Support the right arm pad of a wheelchair, with the joystick and touchscreen under it. Datum: the seat's rear pivot, mid-width; x forward, y to the right, z up.

- Seat: M8 inserts in faces at y 216, at x 210 (z 200 and 168) and x 42 (z 284).
- Pad: 58 wide about y 262, from x 145 to 425, underside at z 250; M6 screws from below at x 215 and 330.
- Touchscreen plate: hangs from M6 screws at x 172 and 292, y 262.
- Joystick arm: pivots below on an M8-threaded pin at x 385, y 262. It swings from straight ahead to 90° outward; its 8 mm stop pin, 16 mm from the pivot, needs end stops.

The rider leans on the pad's front with 400 N. Two a year.

The front of the pad overhangs the nearest insert by 215 mm, so the frame is 10 mm plate. 5052 takes the two bends, with an inside radius of 15. A flat bar lies under the pad, with one tab bent down to the two front inserts and one bent up to the rear one.

Ahead of the post the bar is weakest at x 275, where it is 45 mm wide: 400 N × 150 mm / 750 mm³ = 80 MPa, about half of yield. A relief notch at the bend would sit where the load enters the post. Instead the post's front edge runs out at 45° through the bend into the bar.

A curved slot, 8.4 wide on a 16 mm radius, takes the joystick's stop pin, and its ends are the stops. The M8 and two M6 threads are tapped straight into the plate; the pad's screws pass through plain holes. Laser-cut, bent, then powder coated.

The part in CadQuery (millimetres):

```python
"""Right armrest frame. Here y points to the left, so the frame lies at negative y."""

import math
import cadquery as cq

CLEAR = {3: 3.4, 4: 4.5, 5: 5.5, 6: 6.6, 8: 9, 10: 11, 12: 13}  # ISO 273 clearance holes
SEAT_W = 420
REST_T, REST_R, REST_Y, REST_Z = 10, 15, SEAT_W / 2 + 6, 250
REST_POST, REST_TAIL, REST_TAB_W = (210, 200, 168), (42, 284), 36  # x, and z of the bolts
REST_FLARE_DROP, REST_FLARE_R, REST_RELIEF_L = 10, 20, 40  # from so far under its bend, a post's front edge runs out into the bar at 45 degrees
PAD_REAR = 145
PAD_Y = 262
PAD_W = 58
PAD_SCREWS = (215, 330)
PAD_FRONTS = {"right": 425, "left": 366}
SCREEN_PLATE_SCREWS = (172, 292)
STICK_PIVOT_X = 385
STICK_SWING = 90
STICK_STOP_R = 16
STICK_STOP_D = 8


def polar(radius, angle):
    return radius * math.cos(math.radians(angle)), radius * math.sin(math.radians(angle))


def round_edge(body, middle, radius):
    """Fillets the edge that has its middle there."""
    return body.edges(cq.selectors.NearestToPointSelector(middle)).fillet(radius)


def bar_holes(xs, d):
    """Cutters for holes through the bar, on the pad's middle line."""
    return cq.Workplane("XY", origin=(0, -PAD_Y, SHELF_UNDER)).pushPoints([(x, 0) for x in xs]).circle(d / 2).extrude(REST_T)


SHELF_UNDER = REST_Z - REST_T
REST_BOLTS = [(REST_POST[0], z) for z in REST_POST[1:]] + [REST_TAIL]


def bent_tab(x, end, root):
    """A tab that is bent out of the bar, up or down to end."""
    face, back, middle = -REST_Y, -REST_Y - REST_T, REST_Z - REST_T / 2
    up = 1 if end > middle else -1
    inside, outside = middle + up * REST_T / 2, middle - up * REST_T / 2
    tab = (
        cq.Workplane("YZ", origin=(x, 0, 0))
        .polyline([(face, end), (face, outside), (root, outside), (root, inside), (back, inside), (back, end)])
        .close()
        .extrude(REST_TAB_W / 2, both=True)
    )
    tab = round_edge(tab, (x, back, inside), REST_R)
    tab = round_edge(tab, (x, face, outside), REST_R + REST_T)
    return tab.edges("|Y and >Z" if up > 0 else "|Y and <Z").fillet(10)


def armrest_frame(front):
    """A flat bar with two tabs on the seat's side: the post is bent down, the tail up. The post widens forward through its bend, and so carries the overhang without a notch."""
    web, root, middle = -REST_Y - REST_T / 2, -REST_Y - REST_T - REST_R - 6, REST_Z - REST_T / 2
    inner, outer = -PAD_Y + PAD_W / 2 - 1, -PAD_Y - PAD_W / 2 + 1
    half, post, tail = REST_TAB_W / 2, REST_POST[0], REST_TAIL[0]
    bend_x, bend_y, bend_z = post + half + REST_FLARE_DROP, -REST_Y - REST_T - REST_R, SHELF_UNDER - REST_R  # its axis, where the slanted edge enters it
    flare = math.pi / 2 * (REST_R + REST_T / 2)
    neck = bend_x + flare + bend_y - root

    shape = [(tail - half, root), (post, root), (post, bend_y), (bend_x + flare, bend_y), (neck, root), (neck + REST_RELIEF_L, inner),
             (front, inner), (front, outer), (PAD_REAR, outer), (tail - half, root - 22)]
    frame = cq.Workplane("XY", origin=(0, 0, SHELF_UNDER)).polyline(shape).close().extrude(REST_T)
    for (x, y), radius in zip(shape[4:], (REST_T, REST_FLARE_R, 18, 18, 40, 12)):
        frame = round_edge(frame, (x, y, middle), radius)

    cheek = (
        cq.Workplane("XZ", origin=(0, web, 0))
        .polyline([(post, bend_z), (post, REST_POST[1]), (post + half, REST_POST[1]), (post + half, bend_z - REST_FLARE_DROP), (bend_x, bend_z)])
        .close()
        .extrude(REST_T / 2, both=True)
    )
    cheek = round_edge(cheek, (post + half, web, bend_z - REST_FLARE_DROP), REST_FLARE_R)

    gusset = (
        cq.Workplane("YZ", origin=(post, bend_y, bend_z))
        .moveTo(REST_R, 0)
        .lineTo(REST_R + REST_T, 0)
        .threePointArc(polar(REST_R + REST_T, 45), (0, REST_R + REST_T))
        .lineTo(0, REST_R)
        .threePointArc(polar(REST_R, 45), (REST_R, 0))
        .close()
        .extrude(bend_x + flare - post)
    )
    below = (
        cq.Workplane("YZ", origin=(bend_x, bend_y, bend_z))
        .polyline([(-REST_TAB_W, 0), (-REST_TAB_W, -REST_TAB_W), (REST_TAB_W, -REST_TAB_W), (REST_TAB_W, 0)])
        .close()
        .twistExtrude(flare, 90, combine=False)
    )
    gusset = gusset.cut(below)  # the cut edge winds round the bend

    bolts = cq.Workplane("XZ", origin=(0, -REST_Y, 0)).pushPoints(REST_BOLTS).circle(CLEAR[8] / 2).extrude(REST_T)
    return (
        frame
        .union(bent_tab(post, REST_POST[-1] - half, root))
        .union(bent_tab(tail, REST_TAIL[1] + half, root))
        .union(gusset)
        .union(cheek)
        .cut(bolts)
        .cut(bar_holes(PAD_SCREWS, CLEAR[6]))
    )


def make_right_armrest_frame():
    near, far = STICK_STOP_R - (STICK_STOP_D + 0.4) / 2, STICK_STOP_R + (STICK_STOP_D + 0.4) / 2
    slot = (  # limits the joystick's swing
        cq.Workplane("XY", origin=(STICK_PIVOT_X, -PAD_Y, SHELF_UNDER))
        .moveTo(far, 0)
        .threePointArc(polar(far, -STICK_SWING / 2), polar(far, -STICK_SWING))
        .threePointArc((-(far - near) / 2, -STICK_STOP_R), polar(near, -STICK_SWING))
        .threePointArc(polar(near, -STICK_SWING / 2), (near, 0))
        .threePointArc((STICK_STOP_R, (far - near) / 2), (far, 0))
        .close()
        .extrude(REST_T)
    )
    return (
        armrest_frame(PAD_FRONTS["right"] - 3)
        .cut(bar_holes(SCREEN_PLATE_SCREWS, 6))  # M6
        .cut(bar_holes([STICK_PIVOT_X], 8))  # M8
        .cut(slot)
    )


result = make_right_armrest_frame()
```
